- Catches the wire loop of a draw latch and passes its pull to a case's lid.
- Datum: the wall's face, midway between two 2.5 mm rivets at x ±6.25; y up.
- The loop's cross bar is 1.6 mm wire, with 16.9 clear between the legs. Latched, its axis lies at y −8.3, 3.0 out from the wall. It is laid in from above and pulls down.
- Pull: 240 N as a rule, 420 N at worst.
- A loop gone slack should not drop off by itself.
- The lid's lower edge is at y −13, and nothing may pass it. Above and to the sides there is 15 mm of free wall.
- The bar rubs at every use; the air may be damp.
- Two per case, 6,000 a year.

The bar rubs here every time, and would wear through a plating. So the keeper is solid brass C260, 1.5 mm thick, stamped and curled in a progressive die.

The sheet runs down the wall and curls out and up into a hook of 1.5 mm inside radius, one thickness, which suits the bend and clears the 0.8 mm radius of the wire. A 0.5 mm lip beyond the curl means that a slack bar must rise 2 mm to get out.

The bar pulls 2.25 mm off the sheet's mid-plane. At 420 N that is 945 Nmm. Beside the centre hole 11 × 1.5 mm of metal is left (4.1 mm³), which gives 229 MPa, plus 25 MPa of direct pull, so the strip must be work-hardened, not annealed.

Rounded ears 7 mm high carry the 2.6 mm rivet holes. There is also a 2.5 mm hole on the centreline, clear of the bend. The hook ends 2.4 mm above the lid's edge.

CAD program (OpenSCAD, mm):

```openscad
// Keeper. The origin lies between its rivets.

$fn = 96;

rivet_hole = 2.6;
latch_w = 13.5;
rivet_pitch = 12.5;
latch_r = 0.6;
keeper_t = 1.5;
keeper_ear = 7;
// the hook lies 0.9 beyond the loop's reach: 0.4 takes up play, 0.5 springs the latch to 240 N
hook_drop = 7.6;
hook_r = 1.5;
hook_lip = 0.5;
keeper_hole = 2.5;
keeper_hole_drop = 4.5;

hook_outer = hook_r + keeper_t;
eps = 0.01;

module plate_outline() {
    // round only the inner corners between ears and tongue
    offset(r = -latch_r) offset(delta = latch_r) {
        hull()
            for (x = [-rivet_pitch / 2, rivet_pitch / 2])
                translate([x, 0]) circle(d = keeper_ear);
        translate([-latch_w / 2, -hook_drop]) square([latch_w, hook_drop]);
    }
}

module plate() {
    difference() {
        linear_extrude(height = keeper_t) plate_outline();

        for (x = [-rivet_pitch / 2, rivet_pitch / 2])
            translate([x, 0, -eps]) cylinder(d = rivet_hole, h = keeper_t + 2 * eps);

        translate([0, -keeper_hole_drop, -eps])
            cylinder(d = keeper_hole, h = keeper_t + 2 * eps);
    }
}

function arc(r, from, to, step) =
    [for (a = [from:step:to]) [-hook_drop + r * cos(a), hook_outer + r * sin(a)]];

module hook() {
    step = 360 / $fn;
    rotate([90, 0, 90])
        linear_extrude(height = latch_w, center = true)
            polygon(concat(
                arc(hook_outer, 270, 90, -step),
                [
                    [-hook_drop + hook_lip, 2 * hook_outer],
                    [-hook_drop + hook_lip, 2 * hook_outer - keeper_t]
                ],
                arc(hook_r, 90, 270, step),
                // run slightly into the plate
                [
                    [-hook_drop + eps, keeper_t],
                    [-hook_drop + eps, 0]
                ]
            ));
}

union() {
    plate();
    hook();
}
```
